Each end of a robot's upper arm tube needs an end piece that plugs into a joint and can be unplugged for repair. That makes 1,600 a year.

Measure from the joint's face, positive toward the tube. The joint has a neck 9.5 mm high with a 100 mm bore, slit from +1 up into sixteen jaws, one for each screw. From +1.7 down to −0.4 the bore tapers to 98.5 mm, and it ends on a floor at −4 with an 80 mm opening. Sixteen radial M5 x 12 screws come through the neck at +4.9, the first at 11.25°; their heads seat 53.5 mm from the axis. A 4 mm dowel stands 4 mm out of the floor at radius 44.5, 7.5°. A 1.5 mm O-ring must seal in the 98.5 mm bore. The joint's outside is 118 mm.

The tube is 88 mm across, turned to 86 from its end at +10 up to +35. Three 1.9 mm wires pass through. The worst stop bends the joint with 360 N m. Coolant splashes it.

Everything here is round except the screw and dowel holes, so I turn it from thick 6061-T6 tube, drill and tap it in a jig, and anodise it.

The spigot is 99.93 mm across, 0.07 under the neck's bore, so the neck needs to close only a little to grip. The O-ring groove lies below the screws, and the M5 threads are blind, so water at a screw cannot get inside. A 72 mm bore leaves 14 mm of wall for them.

Outside, a 118 mm shoulder continues the joint's barrel, then flares down to the 88 mm tube by about +33. Inside, an 86.1 mm seat takes the tube with 0.05 mm of adhesive all round. The bond is 25 mm long. A bending moment of 360 N m loads it with 360,000 / (π × 43² × 25) = 2.5 MPa at most, taken as even along its length.

The model, in build123d:

```python
"""Upper arm collar."""

import math
from functools import cache
from build123d import *

UPPER_ARM, FOREARM = 425, 385
POSE = (194, 45, -90, -135, 110, -105)  # J1 to J6
PITCH = {2: 0.4, 2.5: 0.45, 3: 0.5, 4: 0.7, 5: 0.8, 6: 1, 8: 1, 16: 1.5}  # M8 and M16 are fine threads, for connectors
TAP_DRILL = {2: 1.6, 2.5: 2.05, 3: 2.5, 4: 3.3, 5: 4.2, 6: 5, 8: 7, 16: 14.5}
LEAD = 0.5  # lead-in chamfer
EDGE = 0.3
BOND = 0.1  # on the diameter, for adhesive
RUN_GAP = 0.5  # between the tube's end and the step inside the collar
LEDGE = 4  # the spigot stops this far under the face
LAND_PLAY = 0.1  # on the diameter, beside the O-ring
SEAL_STEP = 0.75
SEAL_LEAD_ANGLE = 20
SEAL_LEAD = SEAL_STEP / math.tan(math.radians(SEAL_LEAD_ANGLE))
GROOVE_WIDTH = 2.15
GROOVE_DEPTH = 1.25
GROOVE_Z = -1.9
DOWEL_PROUD = 4


class LargeSeam:
    outside, width = 118, 10
    neck, bore, play, opening, spigot_bore = 113, 100, 0.07, 80, 72
    screws, head_seat = 16, 53.5  # radial for a straight driver
    screw, screw_length, screw_z, slit = 5, 12, 4.9, True  # class 10.9, 6 kN each
    dowel, dowel_r, dowel_angle = 4, 44.5, 7.5


class SmallSeam:
    outside, width = 80, 9
    neck, bore, play, opening, spigot_bore = 76, 64, 0.04, 48, 40
    screws, head_seat = 8, 35.5  # radial for a straight driver
    screw, screw_length, screw_z, slit = 4, 10, 4.25, False  # class 10.9, 4 kN each
    dowel, dowel_r, dowel_angle = 3, 27, 11.25


PILLAR_ANGLES = (60, 180, 300)
PILLAR = 52
CAP_WALL = 2.2
CAP_TAPER = 0.4
RING_HEIGHT = 2.5
LID_HEIGHT = 10
LIP, WAVE = 1, 1  # the lip over the rear bearing, and the spring under the front one
STAR_Z = 5
STAR = 1.21
LINING = 0.8
CLUTCH_WASHER = 0.91
CLUTCH_WAVE = 1.4
SHIM = 1.2
HUB_TOP, CLUTCH_TOP = STAR_Z - LINING - CLUTCH_WASHER, STAR_Z + STAR + LINING + CLUTCH_WASHER
LOW_POST = 18
SHORT_POST = 6
MIDDLE_POST = 10
BOARD, SPOKE_PLATE, AIR_GAP, ENCODER_HUB = 1.6, 0.91, 0.8, 3.5
SPIDER = 3.04
TUBE_BEARING = 4
SLEEVE_COLLAR = 1.2
DRIVE_Z = LOW_POST + BOARD + SHORT_POST
READER_Z = DRIVE_Z + BOARD + MIDDLE_POST
SPOKE_Z = READER_Z + BOARD + SPIDER


class Large:
    seam = LargeSeam
    r, end, rim, top, lid_edge, badge, pocket_r = 59, 68, 36, 91, 9, 62, 4
    wall, keel = 4, 56
    floor, bulkhead, sleeve_r, sleeve_top = -29, 10, 43, 19
    bore, rim_play, seal_width = 110, 0.08, 6
    reducer_d, spline_d, hat_top, ring_top, ring_bottom, spline_bottom = 110, 85, -32, -35, -55, -66
    fixed_r, fixed_screws, output_r, output_screws = 51, 12, 38.5, 16  # hat-type reducer size 25
    screw, fixed_screw, output_screw = 4, 35, 30
    cup_d, cup_wall, hat_bore, race_r = 61.3, 0.6, 88, 43.5
    cam_d, cam_lift, cam_width = 45.2, 0.3, 9
    stator_d, stack_bottom, stack_top, end_turn, winding_d = 72, -20, 11, 6, 67
    rotor_d, rotor_seat, seal_seat, shaft_seal_d, shaft_seal_width, shaft_bore = 42, 28, 30, 40, 5, 20
    bearing, journal, bearing_d, bearing_width, inner_ring_d = "6805", 25, 37, 7, 28.8
    shaft_end, inner_seal_d, inner_seal_width = 24, 32, 4
    flange_top, flange_boss, tube_d, tube_foot, tube_lead, tube_seat, tube_bore = -60.5, 5, 19.05, 17.5, 0.3, 17, 15
    tube_bearing, tube_bearing_d = "6703", 23
    cover_top, cover_r, cover_screw_r, cover_screw_length = 28, 52.8, 38.5, 16
    clutch_d, lining_d, shim_d, clip_groove, clip, flat = 40, 35, 35, 23.9, 1.2, 1
    arm_root, arm_fillet, arm_window = 10, 7, ((20, 5), (32, 1.5))  # radius and width of the window's two ends
    wave_bore, wave_d, wave_strip, wave_free, wave_rate = 26, 34, 0.6, 2.4, 180  # N a mm
    post, post_r, post_turn, post_flats, cap_screw_length, lid_floor = 3, 49, -12, 5.5, 10, 4
    pin_r, encoder_r, board_r, plug_r, lead_r = 45, 36, 53, 45, 49
    eye_d, meander = 14, 2


class Small:
    seam = SmallSeam
    r, end, rim, top, lid_edge, badge, pocket_r = 40, 57, 26, 74, 8, 39, 3.2
    wall, keel = 3.5, 18
    floor, bulkhead, sleeve_r, sleeve_top = -23, 7, 30, 7
    bore, rim_play, seal_width = 72, 0.04, 5
    reducer_d, spline_d, hat_top, ring_top, ring_bottom, spline_bottom = 70, 50, -26, -28, -43, -50
    fixed_r, fixed_screws, output_r, output_screws = 32, 8, 22, 8  # hat-type reducer size 14
    screw, fixed_screw, output_screw = 3, 25, 30
    cup_d, cup_wall, hat_bore, race_r = 35.6, 0.4, 56, 27
    cam_d, cam_lift, cam_width = 25, 0.2, 6
    stator_d, stack_bottom, stack_top, end_turn, winding_d = 50, -17, 1, 4, 46
    rotor_d, rotor_seat, seal_seat, shaft_seal_d, shaft_seal_width, shaft_bore = 29, 19, 22, 28, 4, 13.5
    bearing, journal, bearing_d, bearing_width, inner_ring_d = "6803", 17, 26, 5, 19.9
    shaft_end, inner_seal_d, inner_seal_width = 16, 22, 3
    flange_top, flange_boss, tube_d, tube_foot, tube_lead, tube_seat, tube_bore = -47.5, 0, 12.7, 11.6, 0.2, 12, 10
    tube_bearing, tube_bearing_d = "6701", 18
    cover_top, cover_r, cover_screw_r, cover_screw_length = 13, 35.5, 26.75, 10
    clutch_d, lining_d, shim_d, clip_groove, clip, flat = 28, 23, 24, 16.2, 1, 0.7
    arm_root, arm_fillet, arm_window = 5, 5, ()
    wave_bore, wave_d, wave_strip, wave_free, wave_rate = 18, 23, 0.35, 2.1, 68  # N a mm
    post, post_r, post_turn, post_flats, cap_screw_length, lid_floor = 2.5, 32.5, 12, 4.5, 8, 3
    pin_r, encoder_r, board_r, plug_r, lead_r = 29, 22.5, 35.8, 29.8, 33
    eye_d, meander = 9.4, 1.2


for s in (Large, Small):
    s.room_r = s.r - s.wall
    s.step_d = s.winding_d + 1  # the shoulder that the stator stops on, and the motor cover's pilot
    s.slot_z, s.lead_z = s.stack_top - 0.5, s.stack_top + 2.5
    s.spigot_tip = -(s.end + s.seam.width + LEDGE)
    s.output_seat = s.spigot_tip + s.screw + 1.5  # under the heads of the output screws
    s.cam_bottom = s.spline_bottom + 1.5
    s.front_bearing = s.spline_bottom - s.bearing_width
    s.rear_bearing = s.cover_top - LIP - s.bearing_width
    s.spring_seat = s.front_bearing - WAVE
    s.tube_shoulder = s.spring_seat - s.inner_seal_width
    s.tube_bottom = s.spigot_tip - s.flange_boss
    s.shim_z = s.cover_top + CLUTCH_TOP + CLUTCH_WAVE
    s.clip_z = s.shim_z + SHIM
    s.flat_z = s.cover_top + HUB_TOP - 0.3
    s.shaft_top = s.cover_top + LOW_POST - AIR_GAP
    s.tube_top = s.cover_top + READER_Z + TUBE_BEARING - 0.5
    s.motor_hub, s.output_hub = (s.cover_top + z - AIR_GAP - BOARD - ENCODER_HUB for z in (LOW_POST, READER_Z))
    s.sleeve_mouth = s.cover_top + SPOKE_Z + SPOKE_PLATE + SLEEVE_COLLAR
    s.lid_z = s.top - LID_HEIGHT
    s.ring_z = s.lid_z - RING_HEIGHT
    s.pillar_top = s.cover_top + PILLAR
    s.post_angles = [angle + s.post_turn for angle in PILLAR_ANGLES]
    s.cap_r = s.r - CAP_TAPER
    s.cap_bore_r = s.cap_r - CAP_WALL - 0.6
BASE_HEIGHT = 100
UPPER_TUBE_D, UPPER_FLARE, UPPER_COLLAR = 88, 30, 35  # flare and collar end, from the housing's face
FLARE_LAND, FLARE_BLEND = 4, 8
TUBE_STEP = 1
TUBE_START = 10
ELBOW_DROP = Large.end
DOWN = (Align.CENTER, Align.CENTER, Align.MAX)


def spaced(count, start=0.0):
    return [start + 360 * k / count for k in range(count)]


def facing_up(r, angles, z):
    return [Rot(0, 0, a) * Pos(r, 0, z) for a in angles]


def facing_out(r, angles, z):
    return [place * Rot(0, 90, 0) for place in facing_up(r, angles, z)]


def section(*corners, plane=Plane.XZ):
    """A closed outline through (radius, z); a third number is that corner's chamfer or, if negative, its radius."""
    with BuildSketch(plane) as sketch:
        Polygon(*[c[:2] for c in corners], align=None)
        for u, v, *edge in corners:
            if any(edge):
                corner = sketch.vertices().sort_by_distance((u, v, 0))[0]
                chamfer(corner, edge[0]) if edge[0] > 0 else fillet(corner, -edge[0])
    return sketch.sketch


def holes(places, d, depth, above=0.0):
    with Locations(*[place * Pos(0, 0, above) for place in places]):
        Cylinder(d / 2, depth + above, align=DOWN, mode=Mode.SUBTRACT)


def blind_threads(places, d, depth):
    holes(places, d, depth)
    holes(places, TAP_DRILL[d], depth + 2 * PITCH[d])


def seam_screw_places(seam, r):
    return facing_out(r, seam_screw_angles(seam), seam.screw_z)


def dowel_place(seam):
    return facing_up(seam.dowel_r, [seam.dowel_angle], -LEDGE)[0]


def seam_screw_angles(seam):
    return spaced(seam.screws, 180 / seam.screws)


def spigot_r(seam):
    return (seam.bore - seam.play) / 2


def seal_r(seam):
    return seam.bore / 2 - SEAL_STEP


def spigot_corners(seam, z=0.0):
    """From the spigot's tip up past its O-ring groove to its full diameter; z is the height of the socket's face."""
    land, root = seal_r(seam) - LAND_PLAY / 2, seal_r(seam) - GROOVE_DEPTH
    low, high = z + GROOVE_Z - GROOVE_WIDTH / 2, z + GROOVE_Z + GROOVE_WIDTH / 2
    return [(land, z - LEDGE, LEAD), (land, low), (root, low), (root, high), (land, high), (land, z), (spigot_r(seam), z + SEAL_LEAD)]


def spigot_thread_depth(seam):
    return seam.screw_length - (seam.head_seat - seam.bore / 2) + 1.5 * PITCH[seam.screw]


def add_spigot_holes(seam, at=Location()):
    blind_threads([at * place for place in seam_screw_places(seam, seam.bore / 2)], seam.screw, spigot_thread_depth(seam))
    holes([at * dowel_place(seam) * Rot(180, 0, 0)], seam.dowel + 0.03, DOWEL_PROUD + 1)


def branch_face(s):
    return Pos(s.end, 0, 0) * Rot(0, 90, 0)


def flared_collar(seam, tube_d, flare, length):
    seat = (tube_d - 2 * TUBE_STEP + BOND) / 2
    with BuildPart() as collar:
        revolve(section((seam.spigot_bore / 2, -LEDGE, LEAD), *spigot_corners(seam), (spigot_r(seam), seam.width), (seam.outside / 2, seam.width, LEAD),
                        (seam.outside / 2, seam.width + FLARE_LAND, -2), (tube_d / 2, flare, -FLARE_BLEND), (tube_d / 2, length), (seat, length, EDGE),
                        (seat, TUBE_START - RUN_GAP), (seam.spigot_bore / 2, TUBE_START - RUN_GAP)), Axis.Z)
        add_spigot_holes(seam)
    return collar.part


@cache
def make_upper_collar():
    return flared_collar(LargeSeam, UPPER_TUBE_D, UPPER_FLARE, UPPER_COLLAR)


def past_seam(s):
    return Pos(0, 0, s.end + s.seam.width)


BASE_FACE = Pos(0, 0, BASE_HEIGHT)
OUT1 = BASE_FACE * past_seam(Large)
J1 = OUT1 * Rot(0, 0, POSE[0])
OUT2 = J1 * branch_face(Large) * past_seam(Large)
J2 = OUT2 * Rot(0, 0, 180 + POSE[1])
J3 = J2 * Pos(UPPER_ARM, 0, 0) * Rot(0, 0, 180)
OUT3 = J3 * Rot(0, 0, 180 + POSE[2])
ELBOW = OUT3 * past_seam(Large).inverse()
J4 = ELBOW * Pos(FOREARM, 0, -ELBOW_DROP) * Rot(0, 180, 0)
OUT4 = J4 * Rot(0, 0, POSE[3])
J5 = OUT4 * (branch_face(Small) * past_seam(Small)).inverse()
OUT5 = J5 * Rot(0, 0, POSE[4])
J6 = OUT5 * (branch_face(Small) * past_seam(Small)).inverse()
OUT6 = J6 * Rot(0, 0, POSE[5])
TOOL = OUT6 * past_seam(Small).inverse()
Large.housings, Large.outputs = (J1, J2, J3), (OUT1, OUT2, OUT3)
Small.housings, Small.outputs = (J4, J5, J6), (OUT4, OUT5, OUT6)
LargeSeam.faces = (BASE_FACE, J1 * branch_face(Large), J2 * branch_face(Large), J3 * branch_face(Large), ELBOW)
SmallSeam.faces = (J4 * branch_face(Small), J5 * branch_face(Small), J6 * branch_face(Small), TOOL)

result = make_upper_collar()
```
